A small servo turns a sensor head on top of a teaching robot. This part holds the servo and ties the cab's side walls together. Origin: the vertical pan axis, x rearward, y across.

- Side walls: inner faces at y ±31, outer at ±34, each with a slot for a 3 mm sheet from x −4 to 12.
- Room along x: −20.7 to 22.
- Servo: it comes up from below. Its case is 12.2 mm along x and 22.8 along y, centred at y −5.3, and rises 4.7 mm above the upper face of its ears. The ears are 2.5 mm thick, with holes for 2.2 mm screws at y 8.6 and −19.2.
- Load: the servo's stall torque of 0.15 N m, about 5.4 N at each screw.
- A worn servo must come out downward, with the part left in place.

For the servo to leave downward, its ears must bear on the underside and its screws must go in from below. The case then passes up through a window, 23 x 12.4 mm, with 0.1 mm a side. That close fit takes part of the stall torque off the screws.

The part is laser-cut from 3 mm MDF. Self-tapping screws bite straight into the sheet through 1.7 mm pilot holes, so no nuts are needed on top, where the head turns. About 1.5 mm of sheet is left between each pilot and the window, enough for 5.4 N but not for careless overtightening.

The plate is 39.5 mm long and fills the 62 mm between the walls. A 16 mm tab on each side enters its slot and squares up the cab.

The model, in FreeCAD:

```python
"""Roof. Here x = 0 lies midway between the robot's axles, so the pan axis stands at x = -60.5; the underside is at z = 0."""

import FreeCAD as App
import Part
from FreeCAD import Vector

SIDES = (-1, 1)
T = 3  # MDF
PLAY = 0.2  # of a tab in its slot
PILOT = 1.7
HULL_Y = 34  # half the outer width
HULL_IN = HULL_Y - T
ROOF_X = (-81, -41.5)
ROOF_TAB = (-64.5, -48.5)
PAN_X = -60.5
SERVO_L, SERVO_W, SERVO_MID = 22.8, 12.2, -5.3
SERVO_PITCH = 27.8
SERVO_HOLES = [SERVO_MID + s * SERVO_PITCH / 2 for s in SIDES]


def patch(xs, ys):
    """A plate between two x and two y."""
    return Part.makeBox(xs[1] - xs[0], ys[1] - ys[0], T, Vector(xs[0], ys[0], 0))


def tab_slot(xs, ys):
    """The slot for a tab that fills xs by ys."""
    return patch((xs[0] - PLAY / 2, xs[1] + PLAY / 2), (ys[0] - PLAY / 2, ys[1] + PLAY / 2))


def holes(d, *places):
    return [Part.makeCylinder(d / 2, T, Vector(x, y, 0)) for x, y in places]


def both(half):
    return -half, half


def around(middle, size):
    return middle - size / 2, middle + size / 2


roof = patch(ROOF_X, both(HULL_IN)).fuse(patch(ROOF_TAB, both(HULL_Y))).removeSplitter()
roof = roof.cut(tab_slot(around(PAN_X, SERVO_W), around(SERVO_MID, SERVO_L)))  # 9 g servo's case
roof = roof.cut(holes(PILOT, *[(PAN_X, y) for y in SERVO_HOLES]))

result = roof
Part.show(result)
```
